- Holds the start of a robot's cable loop out beyond the swinging lower arm.
- Datum: midpoint between two M6 threads, 56 mm apart, in a flat pad on the shoulder, which ends 21 mm from their line on the clamp's side. Angles run anticlockwise from the line of these threads, seen from above.
- Cable clamp: centred 200 mm from the datum at 115°. It is 72 x 30 mm and takes two M6 screws from above, 56 mm apart, on a line at 25°.
- The harness, 26 mm thick, runs from the pad to the clamp and must lie flat, because the arm leans back over it.
- Load: about 50 N at the clamp, jerks included, reversing with each swing.
- Oil mist and dust; cables touch the edges.
- 60 pieces a year.

With the arm passing overhead, height matters most, so this is a flat strip and not a folded bracket. I laser-cut it from 6 mm S235, 76 x 240 mm, just wider than the clamp.

At the foot, 50 N x 200 mm = 10 N m acts on a section weakened by two holes. That gives about 27 MPa, and the tip sags about half a millimetre. The 6 mm also gives the clamp's M6 screws six turns of thread, so no nuts hang underneath.

The foot's two clearance holes are turned by 25° to the strip, which points the tip where the loop must start. Two 8 mm holes, 26 mm apart and 34 mm from the foot's centre, take a tie that holds the harness down. Tumbling rounds the edges that cables touch, and zinc protects them.

The part in build123d (millimetres):

```python
"""Outrigger. The origin is the middle of the strip's underside. The brief's datum lies at (0, -95, 0), and its line of threads is turned 25 degrees clockwise from x."""

from typing import NamedTuple
from build123d import *

WAYS = {"+X": (1, 0, 0), "-X": (-1, 0, 0), "+Y": (0, 1, 0), "-Y": (0, -1, 0), "+Z": (0, 0, 1), "-Z": (0, 0, -1)}
PITCH = {3: 0.5, 4: 0.7, 5: 0.8, 6: 1, 8: 1.25, 10: 1.5, 12: 1.75, 16: 2, 20: 2.5}  # ISO 261
CLEAR = {3: 3.4, 4: 4.5, 5: 5.5, 6: 6.6, 8: 9, 10: 11, 12: 13.5, 16: 17.5, 20: 22}  # ISO 273
SINK = {4: 8, 5: 10, 6: 11, 8: 15, 10: 18, 12: 20, 16: 26, 20: 33}  # DIN 974


class Holes(NamedTuple):
    """Like holes in a face whose z points out of the metal. kind: clear, plain, tap, tap through, ream, ream to the floor or ream through."""
    face: Plane
    spots: list
    kind: str
    size: float
    depth: float
    sunk: float = 0
    chamfer: float = 0


def facing(way, x=0, y=0, z=0, turn=0):
    plane = Plane((x, y, z), x_dir=(0, 1, 0) if "X" in way else (1, 0, 0), z_dir=WAYS[way])
    return Plane(plane.location * Rot(0, 0, turn))


def grid(xs, ys):
    return [(x, y) for x in xs for y in ys]


def both(v, centre=0):
    return centre - v, centre + v


def down(plane, z, spots, *how):
    """Holes that start at height z over a plane and run toward -z."""
    return Holes(plane.offset(z), list(spots), *how)


XY = Plane.XY
CLAMP, CLAMP_SPOTS = (72, 30, 52), grid(both(28), [0])
OUTRIGGER, OUTRIGGER_REACH, OUTRIGGER_SKEW = (76, 240, 6), 200, 25
OUTRIGGER_HEAD = facing("+Z", 0, (OUTRIGGER[1] - CLAMP[1]) / 2, OUTRIGGER[2])
OUTRIGGER_FOOT = facing("+Z", 0, OUTRIGGER_HEAD.origin.Y - OUTRIGGER_REACH, turn=-OUTRIGGER_SKEW)
OUTRIGGER_TIE, BUNDLE_R = OUTRIGGER_FOOT.origin.Y + 34, 13
OUTRIGGER_HOLES = {"foot": down(OUTRIGGER_FOOT, OUTRIGGER[2], CLAMP_SPOTS, "clear", 6, OUTRIGGER[2]), "clamp": down(OUTRIGGER_HEAD, 0, CLAMP_SPOTS, "tap through", 6, OUTRIGGER[2]),
                   "tie": down(XY, OUTRIGGER[2], grid(both(BUNDLE_R), [OUTRIGGER_TIE]), "plain", 8, OUTRIGGER[2])}


def oblong(plane, length, width, radius=0, at=(0, 0)):
    with BuildSketch(plane) as sketch:
        with Locations(at):
            RectangleRounded(length, width, radius) if radius else Rectangle(length, width)
    return sketch.sketch


def block(plane, length, width, z0, z1, radius=0, at=(0, 0), mode=Mode.ADD):
    extrude(oblong(plane.offset(z0), length, width, radius, at), z1 - z0, dir=plane.z_dir, mode=mode)


def drilled(holes):
    """Diameter and full depth of the drill that makes or starts these holes."""
    if holes.kind.startswith("tap"):
        return round(holes.size - PITCH[holes.size], 2), holes.depth + 2 * PITCH[holes.size] * (holes.kind == "tap")
    if holes.kind.startswith("ream"):
        return round(holes.size) - 0.25, holes.depth + {"ream": 1, "ream to the floor": 0.1}.get(holes.kind, 0)
    return CLEAR[holes.size] if holes.kind == "clear" else holes.size, holes.depth


def drill(*patterns):
    for holes in patterns:
        core, deep = drilled(holes)
        r = core / 2 if holes.kind == "clear" else holes.size / 2
        mouth = [(SINK[holes.size] / 2, 0), (SINK[holes.size] / 2, -holes.sunk), (r, -holes.sunk)] if holes.sunk else [(r, 0)]
        if holes.chamfer:
            mouth[:1] = [(mouth[0][0] + holes.chamfer, 0), (mouth[0][0], -holes.chamfer)]
        end = [(core / 2, -holes.depth), (core / 2, -deep), (0, -deep - 0.3 * core)] if holes.kind in ("tap", "ream", "ream to the floor") else [(0, -deep)]
        cutter = Solid.revolve(Face(Wire.make_polygon([(x, 0, z) for x, z in [(0, 0), *mouth, (r, -holes.depth), *end]])), 360, Axis.Z)
        add([holes.face.location * Pos(u, v) * cutter for u, v in holes.spots], mode=Mode.SUBTRACT)


def plate(size, *holes, radius=0, under=False):
    """A plate on z = 0, or under it, with its holes."""
    with BuildPart() as flat:
        block(XY, size[0], size[1], -size[2] * under, size[2] * (not under), radius)
        drill(*holes)
    return flat.part


result = plate(OUTRIGGER, *OUTRIGGER_HOLES.values(), radius=4)
```
